An open rack on a harvester carries its electrical boxes. Four posts in a row are tied together at the top by this part. Measure from its middle.
- Posts: 45 x 45 mm, upright, at ±355 and ±925 mm, with tops level. Each has an M12 thread 30 mm deep in its core.
- The ends lie flush with the outer posts' outer faces.
- Rails from the rack's other row butt against its side at ±925 and near -475 mm; brackets with M8 nuts hold them, and their places may shift later.
- Cables are laid over the top, so nothing may stand proud there.
- Outdoors, with field shaking.
- 24 a year.

Brackets that may move later call for a slot, not for drilled holes. The rail is therefore 45 x 45 mm slotted aluminium profile, the same width as the posts, sawn to 1,895 mm.

At each of the four posts a 13.5 mm hole goes straight down through the rail. Its upper part is opened to 20 mm, 15 mm deep, so the 12 mm high head of an M12 screw lies 3 mm under the surface and cannot chafe a cable. Below the head 30 mm of profile is left, and a 55 mm screw reaches 25 mm into the post's thread.

The ends are cut square and need no thread, since nothing is screwed to them. All the machining is one saw stop and four drilled places from one side.

The part in build123d (millimetres):

```python
"""Top rail."""

import math
from functools import cache
from build123d import *

TAP_DRILL = {3: 2.5, 4: 3.3, 5: 4.2, 6: 5, 8: 6.8, 10: 8.5, 12: 10.2, 16: 14, 20: 17.5, 24: 21}
CLEAR = {3: 3.4, 4: 4.5, 5: 5.5, 6: 6.6, 8: 9, 10: 11, 12: 13.5, 16: 17.5, 20: 22}
SINK = {3: 6.5, 4: 8, 5: 10, 6: 11, 8: 15, 10: 18, 12: 20, 16: 32}  # counterbores and spot faces
RAIL_X = 925
PROFILE = 45
INNER_POST_X = 355
SLOT_LIP = 6
CUT = Mode.SUBTRACT
AXES = {"X": Vector(1, 0, 0), "Y": Vector(0, 1, 0), "Z": Vector(0, 0, 1)}
CENTRE = [(0, 0)]


def sin(degrees):
    return math.sin(math.radians(degrees))


def cos(degrees):
    return math.cos(math.radians(degrees))


def level(axis, at):
    """The sketch plane square to an axis. Its points are (y, z) for X, (x, z) for Y and (x, y) for Z."""
    return {"X": Plane.YZ.offset(at), "Y": Plane.XZ.offset(-at), "Z": Plane.XY.offset(at)}[axis]


def discs(d, points=CENTRE):
    with BuildSketch() as sketch:
        with Locations(*points):
            Circle(d / 2)
    return sketch.sketch


def outline(points, radius=0):
    """A polygon with rounded corners; a third number gives a corner its own radius."""
    with BuildSketch() as sketch:
        Polygon(*[p[:2] for p in points], align=None)
        for p in points:
            if r := p[2] if len(p) > 2 else radius:
                fillet(sketch.vertices().sort_by_distance((*p[:2], 0))[0], r)
    return sketch.sketch


def slab(sketch, axis, a, b, mode=Mode.ADD):
    """Extrudes a sketch along an axis, from a to b."""
    return extrude(level(axis, a) * sketch, amount=b - a, dir=AXES[axis], mode=mode)


def bore(axis, d, a, b, points=CENTRE):
    slab(discs(d, points), axis, a, b, CUT)


def profile_slot():
    face = PROFILE / 2
    return [(face, -5), (face - SLOT_LIP, -5), (face - SLOT_LIP, -10), (face - SLOT_LIP - 3, -10), (9.5, -6), (9.5, 6), (face - SLOT_LIP - 3, 10), (face - SLOT_LIP, 10), (face - SLOT_LIP, 5), (face, 5)]


def profile_points():
    """The outside, a corner radius as third number, and the four hollows at the corners."""
    quarter = [(*p, 0) for p in profile_slot()] + [(PROFILE / 2, PROFILE / 2, 3)]
    hollow = [(13, 13, 1), (20, 13, 1), (20, 20, 1), (13, 20, 1)]

    def spun(points, k):
        return [(round(x * cos(90 * k) - y * sin(90 * k), 3), round(x * sin(90 * k) + y * cos(90 * k), 3), r) for x, y, r in points]

    return [p for k in range(4) for p in spun(quarter, k)], [spun(hollow, k) for k in range(4)]


@cache
def profile_section():
    outside, hollows = profile_points()
    return outline(outside) - [outline(h) for h in hollows] - discs(TAP_DRILL[12])


CORE_THREAD, PROFILE_SINK = 30, 13


def profile_bar(long, ends=(), through=()):
    """ends: those whose core is tapped; through: places of sunk screws that come from +z."""
    with BuildPart() as bar:
        slab(profile_section(), "X", -long / 2, long / 2)
        for end in ends:
            bore("X", 12, end * long / 2, end * (long / 2 - CORE_THREAD))
        if through:
            bore("Z", CLEAR[12], -PROFILE / 2, PROFILE / 2, [(x, 0) for x in through])
            bore("Z", SINK[12], PROFILE / 2 - PROFILE_SINK - 2, PROFILE / 2, [(x, 0) for x in through])
    return bar.part


POST_XS = (-RAIL_X, -INNER_POST_X, INNER_POST_X, RAIL_X)


@cache
def make_top_rail():
    return profile_bar(2 * RAIL_X + PROFILE, (), POST_XS)


result = make_top_rail()
```
